Here compressed air meets the concrete, just before the spray nozzle. Distances run forwards from the front of a 12 mm carrier plate, whose hole is 76.5 mm. Behind it a 65 mm concrete hose joins by a nut M76 × 4. From 0 to 100 mm an air jacket of 85 mm bore surrounds the part, with a gallery from 32 to 68 mm, fed by two opposite ports of 18 mm bore; O-rings 80 × 3 seal either side. A clamping plate with an 80.4 mm hole then presses the part back. The rubber nozzle covers 122 to 172 mm and has an inner bead at 146 mm, tightened by a band. Concrete at 7 bar scours the bore. 20 a year, plus spares.

Wear rules here, not pressure, so the chamber is turned from 42CrMo4 hollow bar and hardened everywhere but on its thread, which must stay tough. The bore is 65 mm right through, like the hose, with no ledge for concrete to strike.

Eight holes of 7 mm let in the air. Together they have 308 mm² against 509 mm² in the two ports, so the holes throttle the flow and share it evenly. As drawn, none faces a port directly: the nearest lie 22.5° to either side. But the part is round and nothing sets its angle, so before the clamping plate is tightened it must be turned until each open port looks onto the wall midway between two holes.

The body is 84.9 mm across, with O-ring grooves at 14 and 86 mm, clear of the gallery. At 100 mm it steps down to 80 mm, and the clamping plate bears on that shoulder. The nose ends at 172 mm; a groove 16 mm wide and 2.5 mm deep locks the nozzle's bead.

The weak spot is the wall under the thread's root, about 3 mm and unhardened. It should be measured whenever the nozzle is changed.

The model, in CadQuery:

```python
"""Mixing chamber. z = 0 bears on the carrier plate. M76 x 4 for the hose's nut; air enters by the ring of holes, and the band locks the nozzle's bead in the groove."""

import cadquery as cq

HOSE_BORE = 65
JACKET = (140, 100)
CHAMBER_D = 85
CHAMBER_THREAD = 76
CHAMBER_TAIL = 42
CHAMBER_NOSE = (80, 72)
AIR_HOLES = (8, 7)
O_RING_AT = (14, JACKET[1] - 14)
BEAD_AT = 24
BEAD = (16, 2.5)
NOZZLE_SOCKET = 50

O_GROOVE, BEAD_GROOVE_AT = (CHAMBER_D - 4.8, 4), JACKET[1] + CHAMBER_NOSE[1] - NOZZLE_SOCKET + BEAD_AT

r, R, nose, end = HOSE_BORE / 2, CHAMBER_D / 2 - 0.05, CHAMBER_NOSE[0] / 2, JACKET[1] + CHAMBER_NOSE[1]


def grooves(top, floor, wide, places):
    return [
        p
        for z in sorted(places)
        for p in ((top, z - wide / 2), (floor, z - wide / 2), (floor, z + wide / 2), (top, z + wide / 2))
    ]


chamber = (
    cq.Workplane("XZ")
    .polyline([
        (r, -CHAMBER_TAIL),
        (CHAMBER_THREAD / 2 - 1.5, -CHAMBER_TAIL),
        (CHAMBER_THREAD / 2, 1.5 - CHAMBER_TAIL),
        (CHAMBER_THREAD / 2, 0),
        (R, 0),
        *grooves(R, O_GROOVE[0] / 2, O_GROOVE[1], O_RING_AT),
        (R, JACKET[1] - 1),
        (R - 0.5, JACKET[1]),
        (nose, JACKET[1]),
        *grooves(nose, nose - BEAD[1], BEAD[0], [BEAD_GROOVE_AT]),
        (nose, end - 4),
        (nose - 1.5, end),
        (r, end),
    ])
    .close()
    .revolve(360, (0, 0), (0, 1))
)

air_hole = (
    cq.Workplane("YZ", origin=(r - 2, 0, JACKET[1] / 2))
    .circle(AIR_HOLES[1] / 2)
    .extrude(R + 1 - (r - 2))
)
for k in range(AIR_HOLES[0]):
    chamber = chamber.cut(air_hole.rotate((0, 0, 0), (0, 0, 1), 360 * (k + 0.5) / AIR_HOLES[0]))

result = chamber
```
